This closes a children's floor robot from below and lets them see inside. Datum: middle of the axle, x left, y tail, z up, mm.
- Shell: lower edge at z -8.5, 195 long, 146 wide (158 at the axle), wall 2.2, leaning 3°. Screw points at z 6.3: (±58, ±80), (±67, ±25.5).
- The shell's nose opening, 63.6 wide and up to z 14.5, needs a clear window. Scanner behind it: board underside z 6.5, screws (±10.5, -78).
- More openings rise from the shell's lower edge. Round each motor unit: 61 wide up to z -0.5, then 57.6 wide up to z 5, to be filled beside and below the unit. For a USB plug, at x -73, y -59.5: 12.4 wide up to z 7.2, to stay open above z -1.6. All widths are at z -8.5; going up, each side leans in by 3°, at the nose by 5°.
- Motor units, 38 x 18 obround, slide in along x to x ±24.5. Hold each with about 10 N by the groove 25.6 from its inner end, 0.9 deep. Ribs in the shell, at z 9.2, keep them from rising.
- Four AA cells along y, 15 apart, centred at (0, 54.5, -9.4), with contacts on 0.4 thick plates, plus studs 1.4 high and minus springs 8 across; no current if reversed.
- Removable door below, inner face at z -16.8. Two toes, 14 wide at x ±16, hook over bars at y 88; M3 screw at (0, 21), kept in the door by a clip 6 across and 0.6 thick.
- Loudspeaker, 28 across, at (0, -38).
- Only two 65 mm wheels: the base must steady the robot, tail-heavy, within 7° of level.
- 1 m drop at 0.6 kg; 5,000 a year.

Clear and drop-proof together point to polycarbonate, moulded in a polished tool. Window, floor and sockets are one piece, and all of it draws up or down without slides.

Four hollow skids with R5 ball ends stand 75 mm fore and aft of the axle. The rear pair touches the floor with the body 4° nose up, the front pair at about 6° nose down.

Each motor unit lies in an open trough with 0.25 mm of play. In the trough's floor a 10 mm wide tongue, 2 mm thick, carries a ridge 15 mm from its root. The ridge stands 1.05 mm proud, so the strain is at most 3 x 2 x 1.05 / (2 x 15²) = 1.4%. The root lies inboard, so a pull eases the ridge out.

In the battery bay, lips 6.3 mm apart let only a cell's narrow plus nub reach the plus contact; a reversed cell makes no circuit. Outlines sunk in the ceiling show which way each cell goes. Eight hollow towers bring the screws up to z 6.3.

The model, in FreeCAD:

```python
"""Base."""

import FreeCAD as App
import Part
from FreeCAD import Vector
from math import acos, asin, cos, pi, radians, sin, tan

WALL = 2
DRAFT = 1
RIB_DRAFT = 0.6
LEAN = 3  # side walls, the troughs' upper sides and steel that shuts on steel
GAP = 0.25  # play of moulded slip fits, a side
RIB = 1.3
SCREW_D = 2.9
SCREW_HOLE = 3.3
SCREW_HEAD = 5.5
BOSS_D = 6.2
PILOT_PC = 2.5
HALF_W, HALF_L, BULGE = 73, 97.5, 79.2  # in plan, at the lower edge
CORNER_R, END_R, BULGE_R, BULGE_FLAT, CREASE_R = 19.5, 600, 96, 30, 3
BOTTOM = -8.5
SIDE_WALL = 2.2
PLY = 3
WINDOW_W, WINDOW_TOP, WINDOW_R, WINDOW_LEAN = 63.6, 14.5, 5, 5
MOTOR_NOTCHES = (61, -0.5, 0.6), (57.6, 5, 3)  # width, top and corner radius of each step
USB_Y, USB_NOTCH_W, USB_NOTCH_TOP, USB_SILL = -59.5, 12.4, 7.2, -1.6  # takes the grip of a mini-B plug, 10.6 x 8.5
WHEEL_D = 65
MODULE_W = 38
MODULE_H = 18
MODULE_X = 24.5
DETENT_RAMP, DETENT_LEAD = 40, 25  # degrees of the flank that holds, and of the lead-in
SIDE_DETENT = (25.6, 0.8)
CATCH_L, CATCH_W, CATCH_SLIT = 15, 10, 1.2
BASE_FLOOR, BASE_RIM_TOP, BASE_INSET = BOTTOM + WALL, -3, 3.9
CORNER_SCREW, AXLE_SCREW = (58, 80), (67, 25.5)  # one in each corner, and one on each side of each motor socket
BASE_SCREWS = [(s * x, t * y) for x, y in (CORNER_SCREW, AXLE_SCREW) for s in (-1, 1) for t in (-1, 1)]
PITCH = 4  # the cells tip the body back onto its rear skids
SKID_Y, SKID_R, SKID_LEAN = 75, 5, 7
FRONT_SKID = 35, -SKID_Y, -20  # centre of its ball end
REAR_SKID = 42, SKID_Y, (SKID_R - WHEEL_D / 2 + SKID_Y * sin(radians(PITCH))) / cos(radians(PITCH))
SPEAKER_Y, SPEAKER_SEAT, GRILLE_D, GRILLE_PITCH = -38, BASE_FLOOR + 1, 3, 4.9
WINDOW_RIB_X, WINDOW_RIB_H = 26.5, 6
SCANNER_Y, SCANNER_Z = -92.4, 6.5  # front edge and underside of its board
SCANNER_SCREWS = [(x, -78) for x in (-10.5, 10.5)]
CELL_PITCH = 15
BAY_Y, BAY_W, BAY_L, BAY_CEILING, BAY_RIM = 54.5, 64.6, 60, -2, -16.8
CELLS = [((k - 1.5) * CELL_PITCH, 1 - 2 * (k % 2)) for k in range(4)]  # x, and the end of the bay where its plus lies
DOOR_SCREW_Y, DOOR_BOSS_D, INSERT_D, INSERT_L, KEEPER_D, KEEPER = 21, 8.6, 4, 5.7, 6, 0.6
FORKS = (-12, 67.5), (12, 67.5), (29, 74.5)
HOOK_X = 16
HOOK_W = 14
HOOK_BAR_Y = 88
HOOK_TOE = 3.5
HOOK_PLAY = 0.1
CONTACT_Y = 28
CONTACT_SLOT = 1
CONTACT_POST = 2.2
PLUS_GAP = 6.3
MINUS_GAP = 9.8
TAG_W = 3.4
LINK_CONTACTS = (-CELL_PITCH, -1), (CELL_PITCH, -1), (0, 1)  # x, and the end of the bay
END_CONTACTS = (CELLS[0][0], 1), (CELLS[-1][0], 1)  # plus, minus
PCB, BOARD_Z = 1.6, 4.7
BOARD_TOP = BOARD_Z + PCB
SPEAKER_D = 28
SPEAKER_RIM = 2
XZ = App.Rotation(Vector(1, 0, 0), 90)
YZ = App.Rotation(Vector(1, 1, 1), 120)


def slope(angle):
    return tan(radians(angle))


def arc(x, y, radius, start, end):
    """Three points of an arc round x, y; angles in radians."""
    return [Vector(x + radius * cos(t), y + radius * sin(t), 0) for t in (start, (start + end) / 2, end)]


def outline(*pieces):
    """A closed wire through arcs and single points, with straight lines between them."""
    edges = []
    for piece, following in zip(pieces, pieces[1:] + pieces[:1]):
        if len(piece) == 3:
            edges.append(Part.Arc(*piece).toShape())
        if (following[0] - piece[-1]).Length > 1e-6:
            edges.append(Part.LineSegment(piece[-1], following[0]).toShape())
    return Part.Wire(edges)


def upright(wire, rotation, origin=Vector(0, 0, 0)):
    """The face in a flat outline, set upright."""
    face = Part.Face(wire)
    face.Placement = App.Placement(origin, rotation)
    return face


def box(width, length, height, x, y, z):
    """A box centred on x, y that stands on z."""
    return Part.makeBox(width, length, height, Vector(x - width / 2, y - length / 2, z))


def extrude_drafted(profile, z, amount, angle=DRAFT):
    """Extrudes a profile, given by its inset, up or down; it narrows by the draft angle as it goes."""
    root, tip = profile(0), profile(abs(amount) * slope(angle))
    root.translate(Vector(0, 0, z))
    tip.translate(Vector(0, 0, z + amount))
    return Part.makeLoft([root, tip], True, True)


def drafted_box(width, length, x, y, z, amount, angle=DRAFT):
    def rectangle(inset):
        w, h = width / 2 - inset, length / 2 - inset
        return outline(*[[Vector(x + s * w, y + t * h, 0)] for s, t in ((-1, -1), (1, -1), (1, 1), (-1, 1))])
    return extrude_drafted(rectangle, z, amount, angle)


def drafted_pin(radius, x, y, z, amount, angle=DRAFT):
    height = abs(amount)
    return Part.makeCone(radius, radius - height * slope(angle), height, Vector(x, y, z), Vector(0, 0, amount))


def plan(inset=0.0):
    """The body in plan: bowed nose and tail, round corners and a bulge at each wheel."""
    a = acos((HALF_W + CREASE_R - BULGE + BULGE_R) / (BULGE_R + CREASE_R))
    b = acos((HALF_W - CORNER_R) / (END_R - CORNER_R))
    quarter = [
        arc(BULGE - BULGE_R, BULGE_FLAT / 2, BULGE_R - inset, 0, a),
        arc(HALF_W + CREASE_R, BULGE_FLAT / 2 + (BULGE_R + CREASE_R) * sin(a), CREASE_R + inset, pi + a, pi),
        arc(HALF_W - CORNER_R, HALF_L - END_R + (END_R - CORNER_R) * sin(b), CORNER_R - inset, 0, b),
    ]
    half = [[Vector(p.x, -p.y, 0) for p in reversed(piece)] for piece in reversed(quarter)]
    half += quarter + [arc(0, HALF_L - END_R, END_R - inset, b, pi - b)]
    return outline(*half, *[[Vector(-p.x, -p.y, 0) for p in piece] for piece in half])


def bay_plan(inset=0.0):
    """The battery bay's outside in plan."""
    r = 2.5
    corners = (1, 1), (-1, 1), (-1, -1), (1, -1)
    return outline(*[
        arc(s * (BAY_W / 2 - r), BAY_Y + t * (BAY_L / 2 - r), r - inset, k * pi / 2, (k + 1) * pi / 2)
        for k, (s, t) in enumerate(corners)
    ])


def notch(width, top, radius, lean=LEAN, inset=0.0):
    """An opening that rises from the shell's lower edge."""
    half, low, high = width / 2 - inset, BOTTOM - 1, top - inset
    foot, head = half + slope(lean), half - (high - BOTTOM) * slope(lean)
    r = radius - inset
    x, y = head - r * slope(45 - lean / 2), high - r  # centre of the right corner
    return outline(
        [Vector(-foot, low, 0)],
        [Vector(foot, low, 0)],
        arc(x, y, r, radians(lean), pi / 2),
        arc(-x, y, r, pi / 2, pi - radians(lean)),
    )


def ridge(x, depth, root, room=0.0):
    """A catch in section, along the module and out from its axis; with room, the groove that it clicks into."""
    crest, hold, lead = MODULE_H / 2 - depth - room, 1 / slope(DETENT_RAMP), 1 / slope(DETENT_LEAD)
    start, end = x + room * hold, x + 0.25 + 4 * room
    return [(start, crest), (end, crest), (end + (root - crest) * lead, root), (start - (root - crest) * hold, root)]


def wall_openings(inset=0.0, usb_top=USB_NOTCH_TOP):
    """The scanner window, the steps round both motor sockets and the USB notch, through the side wall."""
    window = notch(WINDOW_W, WINDOW_TOP, WINDOW_R, WINDOW_LEAN, inset)
    openings = [upright(window, XZ, Vector(0, -HALF_L - 1, 0)).extrude(Vector(0, 8, 0))]
    for s in (-1, 1):
        for step in MOTOR_NOTCHES:
            face = upright(notch(*step, inset=inset), YZ, Vector(s * (BULGE + 1), 0, 0))
            openings.append(face.extrude(Vector(-s * 8, 0, 0)))
    usb = upright(notch(USB_NOTCH_W, usb_top, 1.2, inset=inset), YZ, Vector(-HALF_W - 1, USB_Y, 0))
    openings.append(usb.extrude(Vector(6, 0, 0)))
    return openings[0].multiFuse(openings[1:]).removeSplitter()


def skids(wall=0.0):
    """Four tapered feet with ball ends; with a wall, the hollows in them."""
    r, a, top = SKID_R - wall, radians(SKID_LEAN), BASE_FLOOR if wall else BOTTOM
    feet = []
    for x, y, z in (FRONT_SKID, REAR_SKID):
        ball = arc(0, z, r, -pi / 2, -a)
        touch = ball[-1]
        profile = outline(ball, [Vector(touch.x + (top - touch.y) * tan(a), top, 0)], [Vector(0, top, 0)])
        foot = upright(profile, XZ).revolve(Vector(0, 0, 0), Vector(0, 0, 1), 360)
        feet += [foot.translated(Vector(s * x, y, 0)) for s in (1, -1)]
    return feet


def troughs(reach=BULGE + 1):
    """The room for both motor modules in the base, open upward."""
    half, r = MODULE_W / 2 + GAP, MODULE_H / 2 + GAP
    room = []
    for s in (-1, 1):
        profile = outline(
            arc(r - half, 0, r, pi, 1.5 * pi),
            arc(half - r, 0, r, -pi / 2, 0),
            [Vector(half + 10 * slope(LEAN), 10, 0)],
            [Vector(-half - 10 * slope(LEAN), 10, 0)],
        )
        face = upright(profile, YZ, Vector(s * MODULE_X, 0, 0))
        room.append(face.extrude(Vector(s * (reach - MODULE_X), 0, 0)))
    return room


def cell_mark(depth):
    """A cell's outline with its poles, plus toward +y."""
    mark = box(10, 36, depth, 0, 0, 0).fuse(box(4, 2, depth, 0, 19, 0)).removeSplitter()
    plus = box(6, 1.2, depth, 0, 12, 0).fuse(box(1.2, 6, depth, 0, 12, 0)).removeSplitter()
    return mark.cut(plus).cut(box(6, 1.2, depth, 0, -12, 0))


def base_pockets():
    """What is hollow in the base from below: the battery bay and the screw towers."""
    height = BAY_CEILING - BAY_RIM
    back = CONTACT_Y + height * slope(RIB_DRAFT)
    bay = drafted_box(BAY_W - 2 * WALL - 0.2, 2 * (back - CONTACT_POST - 0.2), 0, BAY_Y, BAY_RIM, height, RIB_DRAFT)
    slots = []
    for cells, places in ((2, LINK_CONTACTS), (1, END_CONTACTS)):  # a T-slot for each contact
        for x, end in places:
            y = BAY_Y + end * (back - (CONTACT_SLOT + 0.3) / 2)
            slots.append(drafted_box(cells * CELL_PITCH - CONTACT_POST, CONTACT_SLOT + 0.3, x, y, BAY_RIM, height, RIB_DRAFT))
    for x, plus in CELLS:  # the plus stud lies 0.5 behind lips that only the 5.5 mm nub of an LR6 cell passes, and not its flat end
        for end, gap in ((plus, PLUS_GAP), (-plus, MINUS_GAP)):
            y = BAY_Y + end * (back - CONTACT_POST)
            slots.append(drafted_box(gap, CONTACT_POST + 0.8, x, y, BAY_RIM, height, RIB_DRAFT))
    pockets = [bay.multiFuse(slots).removeSplitter()]
    for x, plus in CELLS:
        mark = cell_mark(0.3)
        mark.rotate(Vector(0, 0, 0), Vector(0, 0, 1), 90 - 90 * plus)
        mark.translate(Vector(x, BAY_Y, BAY_CEILING))
        pockets.append(mark)
    for x, y in BASE_SCREWS:
        pockets.append(drafted_pin(SCREW_HEAD / 2 + 0.9, x, y, BOTTOM, BOARD_TOP - WALL - BOTTOM))
    # heat-set insert M3 x 5.7, above the screw's keeper
    foot = Vector(0, DOOR_SCREW_Y, BAY_RIM)
    pockets.append(Part.makeCylinder(INSERT_D / 2, KEEPER + INSERT_L + 1.5, foot))
    pockets.append(Part.makeCylinder(KEEPER_D / 2 + GAP, KEEPER, foot))
    return pockets


def hook_wells():
    """Two wells behind the bay, open upward. The door's toes lie on the bars that half close them below."""
    front, depth = BAY_Y + BAY_L / 2, BASE_FLOOR - BAY_RIM + HOOK_PLAY
    width, length = HOOK_W + 2 * (GAP + depth * slope(DRAFT)), HOOK_BAR_Y + HOOK_TOE + 0.6 - front
    return [drafted_box(width, length, x, front + length / 2, BASE_FLOOR, -depth) for x in (-HOOK_X, HOOK_X)]


openings, pockets, trough_room, feet, hollows = wall_openings(0.2, USB_SILL), base_pockets(), troughs(), skids(), skids(WALL)
trough_end, trough_floor = BULGE - 0.8, -MODULE_H / 2 - GAP
catch_root, catch_tip = MODULE_X + SIDE_DETENT[0] - CATCH_L, CATCH_L + 3
wells, well_end = hook_wells(), HOOK_BAR_Y + HOOK_TOE + 0.6 + WALL

# window and fillers, nearly flush with the shell
base = extrude_drafted(lambda inset: plan(0.3 + inset), BOTTOM, WINDOW_TOP - BOTTOM, LEAN).common(openings)
# floor and rim, inside the shell's wall
floor = extrude_drafted(lambda inset: plan(SIDE_WALL + GAP + inset), BOTTOM, BASE_RIM_TOP - BOTTOM, LEAN)
top_inset = BASE_INSET - (WINDOW_TOP - BASE_FLOOR) * slope(RIB_DRAFT)
inside = extrude_drafted(lambda inset: plan(top_inset + inset), WINDOW_TOP, BASE_FLOOR - WINDOW_TOP, RIB_DRAFT)
base = base.fuse(floor).removeSplitter().cut(inside)
base = base.fuse(feet).removeSplitter().cut(hollows)

# Motor sockets
sockets = []
socket_r, socket_c = MODULE_H / 2 + GAP + WALL, (MODULE_W - MODULE_H) / 2
rim = asin(-BOTTOM / socket_r)
for s in (-1, 1):
    profile = outline(arc(-socket_c, 0, socket_r, pi + rim, 1.5 * pi), arc(socket_c, 0, socket_r, -pi / 2, -rim))
    face = upright(profile, YZ, Vector(s * (MODULE_X - WALL), 0, 0))
    sockets.append(face.extrude(Vector(s * (trough_end - MODULE_X + WALL), 0, 0)))
    sockets.append(drafted_box(BULGE - MODULE_X - WALL - 2, MODULE_W + 2 * (GAP + WALL),
                               s * (MODULE_X + BULGE - WALL) / 2, 0, BASE_FLOOR, 1.5 - BASE_FLOOR))
base = base.fuse(sockets).removeSplitter().cut(trough_room)
for s in (-1, 1):  # a sprung tongue, whose ridge clicks into the module's groove; its root lies inboard, so a pull eases it out
    slit = box(catch_tip + CATCH_SLIT, CATCH_W + 2 * CATCH_SLIT, WALL,
               s * (catch_root + (catch_tip + CATCH_SLIT) / 2), 0, trough_floor - WALL)
    tongue = box(catch_tip, CATCH_W, WALL, s * (catch_root + catch_tip / 2), 0, trough_floor - WALL)
    base = base.cut(slit.cut(tongue))
    half = CATCH_W / 2 - 0.5
    points = [Vector(s * (MODULE_X + x), -half, -z) for x, z in ridge(*SIDE_DETENT, -trough_floor)]
    catch = Part.Face(Part.makePolygon(points + points[:1])).extrude(Vector(0, 2 * half, 0))
    base = base.fuse(catch).removeSplitter()

# Battery bay, screw towers and the wells for the door's hooks
well_l = well_end - BAY_Y - BAY_L / 2 + 1
base = base.fuse([
    drafted_box(HOOK_W + 2 * (GAP + WALL), well_l, x, well_end - well_l / 2, BOTTOM, BAY_RIM - WALL - HOOK_PLAY - BOTTOM)
    for x in (-HOOK_X, HOOK_X)
]).removeSplitter()
base = base.cut(box(BAY_W, BAY_L, PLY, 0, HOOK_BAR_Y - BAY_L / 2, BAY_RIM - PLY))
blocks = [extrude_drafted(bay_plan, BOTTOM, amount) for amount in (BAY_CEILING + WALL - BOTTOM, BAY_RIM - BOTTOM)]
blocks.append(drafted_pin(DOOR_BOSS_D / 2, 0, DOOR_SCREW_Y, BOTTOM, BAY_RIM - BOTTOM))
for x, y in BASE_SCREWS:
    blocks.append(drafted_pin(SCREW_HEAD / 2 + 0.9 + WALL, x, y, BASE_FLOOR, BOARD_TOP - BASE_FLOOR))
base = base.fuse(blocks).removeSplitter()
base = base.cut(pockets + wells)
holes = [Part.makeCylinder(SCREW_HOLE / 2 + 0.15, WALL, Vector(x, y, BOARD_TOP - WALL)) for x, y in BASE_SCREWS]
holes.append(Part.makeCylinder(SCREW_HOLE / 2, BASE_FLOOR - BAY_RIM, Vector(0, DOOR_SCREW_Y, BAY_RIM)))
base = base.cut(holes)
base = base.fuse([  # dividers between the cells, which brace the lips
    drafted_box(RIB, 2 * (CONTACT_Y - CONTACT_POST) + 0.4, x, BAY_Y, BAY_CEILING, -4.5, RIB_DRAFT)
    for x in (-CELL_PITCH, 0, CELL_PITCH)
]).removeSplitter()
base = base.cut([
    box(TAG_W + 0.6, CONTACT_SLOT, WALL, x, BAY_Y + CONTACT_Y - CONTACT_SLOT / 2, BAY_CEILING)
    for x, _ in END_CONTACTS
])
base = base.fuse([  # forks that grip the battery leads
    drafted_box(1.6, 2.6, x, y + t * 3.8 / 2, BAY_CEILING + WALL, 3.5)
    for x, y in FORKS for t in (-1, 1)
]).removeSplitter()

# Speaker seat with its grille
for outer, inner, top in ((SPEAKER_D / 2 + 1.6, SPEAKER_D / 2 + 0.15, SPEAKER_SEAT + 1.8), (SPEAKER_D / 2 + 1, SPEAKER_D / 2 - SPEAKER_RIM, SPEAKER_SEAT)):
    centre = Vector(0, SPEAKER_Y, BASE_FLOOR)
    base = base.fuse(Part.makeCone(outer, outer - 0.1, top - BASE_FLOOR, centre)).removeSplitter()
    base = base.cut(Part.makeCone(inner, inner + 0.1, top - BASE_FLOOR, centre))
grille = []
for ring, count in enumerate((1, 7, 14)):
    for k in range(count):
        r, t = ring * GRILLE_PITCH, 2 * pi * k / count
        grille.append(Part.makeCylinder(GRILLE_D / 2, WALL, Vector(r * cos(t), SPEAKER_Y + r * sin(t), BOTTOM)))
base = base.cut(grille)

# Ribs at the window's foot, and the scanner's cradle
ribs = [
    drafted_box(RIB, 4, x, BASE_INSET - HALF_L + 2, BASE_FLOOR, WINDOW_RIB_H, RIB_DRAFT)
    for x in (-WINDOW_RIB_X, WINDOW_RIB_X)
]
pilots = []
for x, y in SCANNER_SCREWS:
    ribs.append(drafted_box(RIB, 11, x, SCANNER_Y + 7.5, BASE_FLOOR, SCANNER_Z - 8.2 - BASE_FLOOR, RIB_DRAFT))
    ribs.append(drafted_pin(BOSS_D / 2, x, y, BASE_FLOOR, SCANNER_Z - BASE_FLOOR, RIB_DRAFT))
    pilots.append(Part.makeCone(PILOT_PC / 2 - 0.09, PILOT_PC / 2 + 0.03, SCANNER_Z - BASE_FLOOR, Vector(x, y, BASE_FLOOR)))
    pilots.append(Part.makeCone(PILOT_PC / 2, SCREW_D / 2 + 0.1, 0.6, Vector(x, y, SCANNER_Z - 0.6)))
base = base.fuse(ribs).removeSplitter().cut(pilots)

result = base.removeSplitter()
Part.show(result)
```
